- A servo turns a heavy vehicle's wheel about its upright axis through a gear pair. This is the small gear.
- It meshes with a steel gear of 72 teeth, module 2, pressure angle 20°, 20 mm wide, at 96 mm centre distance. Ratio 3 to 1.
- Shaft: 20 mm, pointing down, its end level with the large gear's lower face (datum). It has a 6 x 6 key, 28 mm long.
- The servo's mounting plate begins 39 mm above the datum.
- Torque at this gear: 50 N m sustained, 100 N m peak, both ways, at up to 15 rpm.
- It must not slide along the shaft, and must come off for service.
- Greased, under a cover, -10 to 45 °C.
- Quantity: 400 a year.

Ratio and centre distance fix 24 teeth on a 48 mm pitch circle. At peak the tooth force is 100 / 0.024 = 4.2 kN. Tooth bending is then about 4,200 / (20 x 2 x 0.34) = 310 MPa, but flank pressure reaches roughly 1,100 MPa. Soft steel would pit, so the choice is C45 with hardened teeth.

The blank is turned, the teeth hobbed and the keyway broached through. Teeth are 20 mm wide, like the mate's, and thinned by 0.15 mm for running play.

A hub 38 across and 14 long stands above the teeth. It is smaller than the 43 mm root circle, so the hob runs out freely. It holds an M5 set screw that stops the gear sliding and lets it come off. Total length is 34 mm, 5 short of the mounting plate. The key sees 10 kN on 2.5 x 28 mm, about 140 MPa.

The model, in FreeCAD:

```python
"""Pinion."""

import math
import FreeCAD as App
import Part
from FreeCAD import Vector

GEAR_M = 2
PINION_Z = 24
GEAR_W = 20
BACKLASH = 0.15
SERVO_SHAFT = 20


def gear_outline(teeth):
    """Involute teeth of 20 degrees; one stands on the x axis."""
    pitch = GEAR_M * teeth / 2
    base, tip, root = pitch * math.cos(math.radians(20)), pitch + GEAR_M, pitch - 1.25 * GEAR_M
    step = 2 * math.pi / teeth

    def involute(r):
        a = math.acos(base / r)
        return math.tan(a) - a

    def half(r):
        return (math.pi * GEAR_M / 2 - BACKLASH) / (2 * pitch) + involute(pitch) - involute(r)

    def spot(r, a):
        return Vector(r * math.cos(a), r * math.sin(a), 0)

    edges = []
    for k in range(teeth):
        a = k * step
        low, high = a - half(base), a + half(base)
        edges += [
            Part.LineSegment(spot(root, low), spot(base, low)).toShape(),
            Part.Arc(spot(base, low), spot(pitch, a - half(pitch)), spot(tip, a - half(tip))).toShape(),
            Part.Arc(spot(tip, a - half(tip)), spot(tip, a), spot(tip, a + half(tip))).toShape(),
            Part.Arc(spot(tip, a + half(tip)), spot(pitch, a + half(pitch)), spot(base, high)).toShape(),
            Part.LineSegment(spot(base, high), spot(root, high)).toShape(),
            Part.Arc(spot(root, high), spot(root, a + step / 2), spot(root, low + step)).toShape(),
        ]
    return Part.Face(Part.Wire(edges))


KEY_W, KEY_TOP, PINION_HUB, PINION_HUB_L = 6, 12.8, 38, 14  # DIN 6885 key, 6 x 6

bore = SERVO_SHAFT / 2
length = GEAR_W + PINION_HUB_L

pinion = gear_outline(PINION_Z).extrude(Vector(0, 0, GEAR_W))
pinion = pinion.fuse(Part.makeCylinder(PINION_HUB / 2, PINION_HUB_L, Vector(0, 0, GEAR_W)))
pinion = pinion.cut(Part.makeCylinder(bore, length))
pinion = pinion.cut(Part.makeCone(bore, bore + 0.5, 0.5, Vector(0, 0, length - 0.5)))
pinion = pinion.cut(Part.makeBox(KEY_TOP, KEY_W, length, Vector(0, -KEY_W / 2, 0)))
pinion = pinion.cut(Part.makeCylinder(5 / 2, PINION_HUB / 2, Vector(0, -PINION_HUB / 2, GEAR_W + PINION_HUB_L / 2), Vector(0, 1, 0)))

result = pinion.removeSplitter()
Part.show(result)
```
